Six rivets fix leaf springs to the armature of a mower's electric clutch. Measured from the spring's outer face, each one passes through:

- the spring, 0 to 0.6 mm, with a 5.2 mm hole;
- the armature, 0.6 to 4.5 mm, with a 5.2 mm hole and a 90° countersink, 9 mm across at the far face.

That far face is a friction face and loses up to 0.43 mm in service; the rivet must never touch the rotor that rubs on it. On the spring's side, fixed brake shoes pass 8 mm from the rivet's axis.

Each spring pulls sideways with 674 N, at every start of the blades. The joint is permanent, outdoors, and must not work loose. The clutch is built 30,000 times a year, which takes 180,000 rivets.

A ductile steel that can be headed cold and then upset in place is what this joint wants: C10C, zinc plated.

The 5 mm shank nearly fills the holes. In shear it sees 674 N / 19.6 mm² = 34 MPa, so strength doesn't set its size; the thin spring does, since it bears on only 5 × 0.6 mm, at 225 MPa.

The head is 9.5 mm across and 1.8 mm high, with a chamfered edge. It spreads the clamping over the spring round its hole and stays 3.2 mm clear of the shoes.

The other end is upset into the countersink. It stops 0.5 mm below the friction face, where it is 8 mm across, so 0.43 mm of wear still doesn't reach it.

The part in CadQuery (millimetres):

```python
"""Armature rivet."""

import cadquery as cq

ARMATURE_T = 3.9
SPRING_T = 0.6
RIVET_D = 5
RIVET_HEAD = 9.5
RIVET_HEAD_H = 1.8
SINK_D, SINK_IN = 9, 0.5  # countersink in the friction face; the upset tail stays below that face


def section(*points):
    """Half a section of a round piece, from (radius, height) corners."""
    return cq.Workplane("XZ").polyline(points).close()


def cap(height, across, down):
    """A rivet's headed end, with its chamfer."""
    return [(0, height), (RIVET_HEAD / 2 - across, height), (RIVET_HEAD / 2, height - down), (RIVET_HEAD / 2, 0), (RIVET_D / 2, 0)]


ARMATURE_CAP = cap(RIVET_HEAD_H, 0.8, 1)

face, tail = -SPRING_T - ARMATURE_T, SINK_D / 2 - SINK_IN
rivet = section(
    *ARMATURE_CAP,
    (RIVET_D / 2, face + (SINK_D - RIVET_D) / 2),
    (tail, face + SINK_IN),
    (0, face + SINK_IN),
).revolve(360, (0, 0, 0), (0, 1, 0))

result = rivet
```
